- Carries the electrical and air units of a machine station, hanging under its deck.
- Deck: 15 mm aluminium, painted, with two M6 threads 700 mm apart. Their line and the deck's underside are the datum.
- Mounting rail: 700 mm long, fixed by two M4 screws 660 mm apart. Its centre is 260 mm below the deck, on a face 28 mm behind the thread line.
- Units on the rail: 5 kg together, up to 180 mm tall.
- The plate is part of the earth path from rail to deck.
- Room: 1,160 mm wide and 550 mm high, behind doors.
- Forty are needed each year.

One bend does the job: a flange under the deck and a back wall for the rail. I laser-cut 2 mm sheet and fold it once.

Galvanised sheet stays bare. Paint would insulate the joints to rail and deck, and the plate has to carry the earth. The deck itself is painted, though, and with paint under the whole flange only the two screws' threads would carry the earth across. So I ask the deck's designer to have a spot 25 mm across masked round each thread on its underside before painting. There the screws clamp the zinc onto bare aluminium; the rest of the flange may lie on paint.

It is 800 mm wide, so it backs the whole 700 mm rail and reaches past both deck screws. The wall hangs 414 mm down. The tallest unit ends 350 mm below the deck, so everything has steel behind it. The flange is 50 mm deep, with its two holes 30 mm from the outside of the bend, which puts the rail's face at 28 mm.

Plate and units weigh about 11 kg. At 30 mm from the screws that is 3.2 N m, about 40 MPa if only 60 mm of flange works at each screw. No ribs are needed.

CAD program (CadQuery, mm):

```python
"""Gear plate, drawn upside down: z = 0 is the deck's underside, y = 0 the line of its threads, and +Z points down into the cabinet."""

import math
import cadquery as cq

CLEAR = {3: 3.4, 4: 4.5, 5: 5.5, 6: 6.6, 8: 9, 10: 11, 12: 13.5, 16: 17.5, 20: 22, 36: 39}  # ISO 273
GEAR_PLATE_SCREWS, DIN_RAIL_SCREWS, DIN_RAIL_DROP = [(-350, -200), (350, -200)], (-330, 330), 260

BEND_K = 0.38


def allowance(thickness, angle):
    return math.radians(abs(angle)) * thickness * (1 + BEND_K)


def setback(thickness, angle):
    """How much nearer the bend line lies than the outer corner."""
    return 2 * thickness * math.tan(math.radians(abs(angle) / 2)) - allowance(thickness, angle) / 2


t = 2
height = 440 - 30 + 2 * setback(t, 90)  # the blank runs from y = -20 to y = 440

# inner bend radius one thickness
plate = (
    cq.Workplane("YZ")
    .moveTo(-20, 0)
    .lineTo(30 - 2 * t, 0)
    .tangentArcPoint((30, 2 * t), relative=False)
    .lineTo(30, height)
    .lineTo(30 - t, height)
    .lineTo(30 - t, 2 * t)
    .tangentArcPoint((30 - 2 * t, t), relative=False)
    .lineTo(-20, t)
    .close()
    .extrude(800 / 2, both=True)
)

deck_holes = (
    cq.Workplane("XY")
    .pushPoints([(x, 0) for x, _ in GEAR_PLATE_SCREWS])
    .circle(CLEAR[6] / 2)
    .extrude(t)
)
rail_holes = (
    cq.Workplane("XZ", origin=(0, 30, 0))
    .pushPoints([(x, DIN_RAIL_DROP) for x in DIN_RAIL_SCREWS])
    .circle(CLEAR[4] / 2)
    .extrude(t)
)

result = plate.cut(deck_holes).cut(rail_holes)
```
